The dampers that we buy for a small robot come without a lower seat for our own springs. Please draw one; there are four dampers, so four a year.

The damper's rod is 3 mm thick and arrives assembled, with an eye at its lower end and its piston inside the barrel, so nothing can be threaded onto it. The seat rests on a 5.6 mm shoulder of the rod. Take that shoulder as datum. The spring is 15 mm outside, of 1.1 mm wire. It pushes down with 1 N at full droop and 16 N at full bump, so it never comes loose. At full bump the barrel's end, 9 mm across, comes down to 3.5 mm above the shoulder. A drive shaft turns beside the damper: keep within 8.5 mm of the rod's axis.

Since the rod's ends are closed, the seat has to go on from the side. It is a disc with a 3.2 mm hole and a slot from the hole to its edge. The slot is 2.8 mm wide, so it clicks over the 3 mm rod, below the spring, which is held up meanwhile.

The disc is 15.4 mm in diameter, just wider than the spring, and 2 mm thick. A spigot 1 mm high, tapering from 12.5 to 11.5 mm, enters the spring's 12.8 mm inside and centres it. The spring always presses, so the spigot can't leave it, and the seat can't slide off the rod sideways.

Disc and spigot are 3 mm high together, which leaves 0.5 mm under the barrel at full bump.

With 16 N at most, PA12 is strong enough, and it gives at the slot. Four pieces are printed in powder and need no finishing.

The part in FreeCAD (millimetres):

```python
"""Spring seat. Slotted, to click over the rod; its spigot centres the spring, which stays pressed at full droop and so locks it."""

import FreeCAD as App
import Part
from FreeCAD import Vector

SEAT_T = 2
SPRING_D = 15
SPRING_WIRE = 1.1

seat = Part.makeCylinder((SPRING_D + 0.4) / 2, SEAT_T)
spigot = Part.makeCone(
    (SPRING_D - 2 * SPRING_WIRE - 0.3) / 2,
    (SPRING_D - 2 * SPRING_WIRE - 1.3) / 2,
    1,
    Vector(0, 0, SEAT_T),
)
bore = Part.makeCylinder(3.2 / 2, SEAT_T + 1)
slot = Part.makeBox(SPRING_D, 2.8, SEAT_T + 1, Vector(-SPRING_D, -1.4, 0))

seat = seat.fuse(spigot).cut(bore).cut(slot).removeSplitter()

result = seat
Part.show(result)
```
